Each of eight nozzles on a robot's spray boom needs its own support, which hangs it below a level bar and lets a fitter shift its height by up to 100 mm downward. Measured up from this part's lower end, the nozzle's block bolts to its front face by two M5 screws from behind, at 11 and 35 mm, and the 20 mm square bar crosses the same face at 181 mm, where a small angle bracket, 20 mm tall, holds it from the side with one M5 screw. In the worst case someone puts 150 N on one nozzle, 36 mm in front of this part's axis; it is splashed with herbicide, and 40 are needed a year.

Height has to be adjustable anywhere, so a slotted bar is better than a row of holes. The 20 x 20 mm aluminium section has a slot 6 in every face, and the nut for the bracket's screw slides in the side one.

The length is 300 mm. With the bar at 181 mm, 119 mm stand above its middle. The nozzle can go down 100 mm and the 20 mm tall bracket still has full hold.

Sawing and two drilled holes are the only work. The 5.5 mm holes go straight through from back to front at 11 and 35 mm, so the screws clamp the nozzle's block against the face and cannot slide as slot nuts could. A load of 150 N at 36 mm makes 5.4 N m, and over the 24 mm between the screws that is 225 N, little for an M5.

The model, in FreeCAD:

```python
"""Upright."""

import math
import FreeCAD as App
import Part
from FreeCAD import Vector

PROFILE, PROFILE_BORE = 20, 4.2
SLOT = [(3.1, 10), (3.1, 8.2), (5.5, 8.2), (5.5, 6.6), (2.8, 3.9)]  # half of a slot 6
UPRIGHT_Z = 202
UPRIGHT_L = 300
BLOCK_Z = 205
BLOCK_SCREW_Z = (8, 32)
Y, Z = Vector(0, 1, 0), Vector(0, 0, 1)


def circle_of(diameter, count, first=0):
    angles = [math.radians(first + 360 * k / count) for k in range(count)]
    return [(diameter / 2 * math.cos(a), diameter / 2 * math.sin(a)) for a in angles]


def prism(points, length):
    corners = [Vector(x, y, 0) for x, y in points]
    return Part.Face(Part.makePolygon(corners + corners[:1])).extrude(Z * length)


def bores(starts, way, d, depth):
    return [Part.makeCylinder(d / 2, depth, p, way) for p in starts]


def profile_section():
    """Outline and hole of the slotted section, 20 wide and 20 high."""
    half = PROFILE / 2
    slot = SLOT + [(-u, v) for u, v in SLOT[::-1]]
    side = [(v, -u) for u, v in slot] + [(half, half - 1), (half - 1, half)]
    side += slot + [(1 - half, half), (-half, half - 1)]
    return side + [(-u, -v) for u, v in side], circle_of(PROFILE_BORE, 16)


def profile(length):
    section, hole = profile_section()
    return prism(section, length).cut(prism(hole, length))


def block_holes():
    """Where the screws of a nozzle block pass through its upright."""
    return [Vector(0, -PROFILE / 2, BLOCK_Z - UPRIGHT_Z + z) for z in BLOCK_SCREW_Z]


upright = profile(UPRIGHT_L)
for bore in bores(block_holes(), Y, 5.5, PROFILE):
    upright = upright.cut(bore)

result = upright
Part.show(result)
```
